The foot frame of a cabinet is screwed on from below, but the plinth board above it is only 18 mm thick. A piece behind the board has to take the screws.

- It goes against the board's inner face, where glue may be used, level with its lower edge, between two corner blocks 842 mm apart.
- The foot rail beneath is 32 mm thick. Its four countersunk holes lie 13 mm from the board's inner face, at ±125 and ±375 mm from the middle.
- The screws are 4 × 50.
- A screwdriver must pass upward 82 mm from the board, so stay within 50 mm of it.
- When the cabinet is lifted, the screws carry the foot frame, about 5 kg. On the floor, they keep it from sliding.
- Hidden, indoors; 600 a year.

After 32 mm of foot rail, 18 mm of each screw is left to bite. A 26 mm square oak strip takes that with 8 mm of wood above the tip. It also puts the screw line, 13 mm from the board, in the middle of the strip. That is over three screw diameters from either edge, so the wood shouldn't split.

The strip is 840 mm long and nearly fills the space between the blocks, which gives a long glue line. Its grain runs lengthwise, so the screws enter across it and hold well. The blocks are fixed first, and a strip of the full 842 mm would have no play between them: cut slightly long, it wouldn't go in. So this one stops 1 mm short of the block at each end. The holes are measured from its middle, so it is glued on with the same gap at both ends.

Four pilot holes, 2.8 mm wide and 19 deep, are drilled in a jig. There is no other shaping, and no finish, since it is out of sight.

The model, in CadQuery:

```python
"""Lower cleat."""

import cadquery as cq

WIDTH = 950
PANEL_T = 18
PLINTH_SETBACK = 10
FOOT_T = 32
CLEAT = 26
FOOT_SCREW = (4, 50)
SCREW_ROW = (-375, -125, 125, 375)
PILOT = {2.9: 2, 3: 2, 3.5: 2.5, 4: 2.8, 4.2: 3}  # drill for each screw
TIP_ROOM = 1
END_PLAY = 1  # at each end, as the corner blocks are fixed first
PLINTH_L = WIDTH - 2 * PLINTH_SETBACK
CLEAT_IN = PANEL_T + CLEAT / 2
BLOCK_Y = PLINTH_L / 2 - CLEAT_IN
CLEAT_L = 2 * BLOCK_Y - CLEAT - 2 * END_PLAY

cleat = (
    cq.Workplane("XY")
    .box(CLEAT, CLEAT_L, CLEAT, centered=(True, True, False))
    .pushPoints([(0, y) for y in SCREW_ROW])
    .circle(PILOT[FOOT_SCREW[0]] / 2)
    .cutBlind(FOOT_SCREW[1] - FOOT_T + TIP_ROOM)
)

result = cleat
```
